A servo motor drives a robot's elbow through an HTD 5M belt, 9 mm wide. Your part is the pulley on the motor. The driven pulley has 32 teeth, and the motor must turn 4/3 times as fast.

The shaft is 14 mm with a 5 mm key. Measured from its 17 mm shoulder, it ends at 10.5 mm and has an M4 thread in its end. A 42 mm washer under that screw clamps your part against the shoulder, and also guides the belt on the outer side. The belt is slipped on after the pulley is in place, before the washer.

Peak torque is 2.5 N m, reversing, at up to 5,330 rpm. It runs dry under a closed cover. We build 400 robots a year, with one each.

The ratio fixes 24 teeth, which gives 37.1 mm over the tips. I turn the blank from 7075-T6, mill the HTD grooves and broach the keyway.

The pulley is 11 mm wide on 10.5 mm of shaft. That half millimetre matters: the washer bears on the pulley and not on the shaft's end, so the screw really clamps.

Only the motor's side has a flange of its own, 42 mm across and 1.6 thick. The outer side stays open for the belt, and the washer closes it afterwards. The toothed part is 9.4 mm wide for the 9 mm belt.

The keyway is 2.3 mm deep and leaves 7 mm of metal under the grooves. At peak torque the key carries 2.5 / 0.007 = 360 N on about 20 mm², or 18 MPa.

The part in build123d (millimetres):

```python
"""Large pulley."""

import math
from collections import namedtuple
from build123d import *

X = Vector(1, 0, 0)
Z = Vector(0, 0, 1)
Servo = namedtuple("Servo", "frame flange stator brake encoder pilot pcd screw collar collar_end shaft shaft_end key end_screw")
SERVO_400 = Servo(60, 6, 54, 30, 24, 50, 70, 4, 17, 9, 14, 19.5, 5, 4)
Belt = namedtuple("Belt", "pitch length width back line depth root tip flank")
BELT_J3 = Belt(5, 500, 9, 1.7, 0.57, 2.16, 1.56, 0.48, 6)
TEETH_LARGE = 24
PULLEY_FLANGE = 1.6


def tip_radius(belt, teeth):
    return teeth * belt.pitch / (2 * math.pi) - belt.line


LARGE_PULLEY_WIDE = 11
LARGE_PULLEY_RIM = 42


def motor_pulley_profile(belt, teeth, bore, wide, rim):
    tip = tip_radius(belt, teeth)
    return [(bore / 2, 0, 0.3), (rim / 2, 0), (rim / 2, PULLEY_FLANGE), (tip, PULLEY_FLANGE), (tip, wide), (bore / 2, wide, 0.3)]


LARGE_PULLEY_PROFILE = motor_pulley_profile(BELT_J3, TEETH_LARGE, SERVO_400.shaft, LARGE_PULLEY_WIDE, LARGE_PULLEY_RIM)
KEYWAY = {19: 2.8, 14: 2.3, 8: 1.4}  # DIN 6885 hub depths


def block(x, y, z, radius=0):
    """A block between three pairs of coordinates, with rounded edges."""
    solid = Solid.make_box(x[1] - x[0], y[1] - y[0], z[1] - z[0], Plane(origin=(x[0], y[0], z[0])))
    return solid.fillet(radius, solid.edges()) if radius else solid


def chamfered(profile):
    """A turned outline (r, z), with the corners that have a third size broken by so much."""
    out = []
    for before, corner, after in zip([profile[-1], *profile], profile, [*profile[1:], profile[0]]):
        if len(corner) == 2:
            out.append(corner)
        else:
            out += [tuple(c + (n - c) * corner[2] / math.dist(corner[:2], other[:2]) for c, n in zip(corner[:2], other[:2])) for other in (before, after)]
    return out


def half_section(profile):
    return Face(Wire.make_polygon([(r, 0, z) for r, z in chamfered(profile)]))


def turn(profile):
    revolve(half_section(profile), Axis.Z)


def keyway(shaft, key, start, end):
    """A DIN 6885 keyway in a hub, toward +X."""
    add(block((0, shaft / 2 + KEYWAY[shaft]), (-key / 2, key / 2), (start, end)), mode=Mode.SUBTRACT)


def groove_side(belt, teeth):
    """Half a groove that opens toward +X: where its root's arc ends, where its flank ends, its tip's centre, and where that meets the rim."""
    rim, flank = tip_radius(belt, teeth), X.rotate(Axis.Z, belt.flank)
    root, aside = X * (rim - belt.depth + belt.root), Z.cross(flank)
    foot = root + aside * (belt.root + belt.tip)
    length = math.sqrt((rim - belt.tip) ** 2 - foot.cross(flank).length ** 2) - foot.dot(flank)
    tip = foot + flank * length
    return root + aside * belt.root, tip - aside * belt.tip, tip, tip.normalized() * rim


def grooves(belt, teeth, start, end):
    """HTD grooves round a pulley."""
    low, high, _, rim = groove_side(belt, teeth)
    with BuildSketch() as gap:
        with BuildLine():
            RadiusArc(X * (tip_radius(belt, teeth) - belt.depth), low, belt.root)
            Line(low, high)
            RadiusArc(high, rim, -belt.tip)
            Polyline(rim, rim + X, X * (rim.X + 1))
            mirror(about=Plane.XZ)
        make_face()
    add([Solid.extrude(place * Pos(0, 0, start) * gap.face(), Z * (end - start)) for place in PolarLocations(0, teeth)], mode=Mode.SUBTRACT)


with BuildPart() as pulley:
    turn(LARGE_PULLEY_PROFILE)
    grooves(BELT_J3, TEETH_LARGE, PULLEY_FLANGE, LARGE_PULLEY_WIDE)
    keyway(SERVO_400.shaft, SERVO_400.key, 0, LARGE_PULLEY_WIDE)

result = pulley.part
```
